- Job: anchor for the screws that draw the two halves of a model submarine's hull together. Ten are needed for the one boat built a year.
- Sits on a steel shell, 85 mm outside diameter, wall 0.46 mm with a 0.61 mm plate inside. A 3 mm hole marks its place, 11 mm from the shell's open rim.
- An M3 screw runs parallel to the hull's axis, 7.5 mm above the shell. Its head, about 5.5 mm across, bears on the lug; on five of the lugs a sleeve nut of the same width is clamped to the other side.
- Opposite lugs may be 0.2 mm out of line.
- A strip 4 mm wide and 1.2 mm thick props the lug's foot against the rim; it is cut to a radius of 6 mm.
- Pull: 110 N along the screw, for good.
- Pool and pond water. The shell is still bare, so it may be heated.

The pull acts 7.5 mm above a very thin wall, so the foot matters more than the post. I turn the lug from brass bar and silver-solder it on. A 2.9 mm spigot finds the hole, and the foot spreads to 12 mm, which also meets the prop's radius. It flares into a 6 mm post; at the top of the flare the stress is 110 × 4.7 / 21.2 = 24 MPa.

Two flats, 4.6 mm apart, give the screw head and nut a square seat. They start 4.4 mm up, just below the 5.5 mm heads, and the post ends at 10.5 mm, just above them. The cross hole is 3.4 mm, so an M3 screw has 0.4 mm of play for lugs that are 0.2 out of line. Flats and hole are cut after soldering, because the torch would spoil their alignment. The foot's underside is flat, so at its sides it stands 0.4 mm off the round shell, and silver solder creeps only into gaps up to about 0.15 mm. I count on the middle 7 mm of the foot alone, with a section modulus of 140 mm³: 110 × 7.5 / 140 = 6 MPa, which is little for silver solder. Gaps that stay open at the sides are washed free of flux and filled with epoxy before painting, to keep water out.

The part in build123d (millimetres):

```python
"""Lug."""

from build123d import *

PORT, STARBOARD = -1, 1
SIDES = (PORT, STARBOARD)
SHELL_D = 85
SHELL_R = SHELL_D / 2
SPIGOT_D = 2.9
TIE_R = 50
FOOT_D, FOOT_RIM, FOOT_H = 12, 0.5, 2.8
LUG_D, LUG_H, LUG_FLATS, LUG_FLAT_Z = 6, 10.5, 4.6, 4.4
LUG_HOLE = 3.4


def section(*corners):
    """Half section about z. A corner is (r, z), or (r, z, "C", chamfer), (r, z, "R", fillet) or (r, z, "A", radius of the arc that ends there)."""
    with BuildSketch(Plane.XZ) as sketch:
        with BuildLine():
            for a, b in zip(corners, corners[1:] + corners[:1]):
                if b[2:3] == ("A",):
                    RadiusArc(a[:2], b[:2], b[3])
                else:
                    Line(a[:2], b[:2])
        make_face()
        for r, z, kind, size in (c for c in corners if c[2:3] in (("C",), ("R",))):
            (chamfer if kind == "C" else fillet)(sketch.vertices().sort_by_distance((r, z, 0))[0], size)
    return sketch.sketch


def foot_corners(post, spigot=SPIGOT_D, inside=1):
    """Spigot and flared foot of a fitting that is soldered to a shell."""
    return [(0, -inside), (spigot / 2, -inside, "C", 0.3), (spigot / 2, 0), (FOOT_D / 2, 0), (FOOT_D / 2, FOOT_RIM), (post / 2, FOOT_H)]


def lug_section():
    return section(*foot_corners(LUG_D), (LUG_D / 2, LUG_H, "C", 0.5), (0, LUG_H))


with BuildPart() as lug:
    revolve(lug_section(), Axis.Z)
    with Locations(*[(side * (LUG_FLATS + LUG_D) / 2, 0, LUG_FLAT_Z) for side in SIDES]):
        Box(LUG_D, FOOT_D, LUG_H, align=(Align.CENTER, Align.CENTER, Align.MIN), mode=Mode.SUBTRACT)
    with Locations((0, 0, TIE_R - SHELL_R)):
        Cylinder(LUG_HOLE / 2, FOOT_D, rotation=(0, 90, 0), mode=Mode.SUBTRACT)

result = lug.part
```
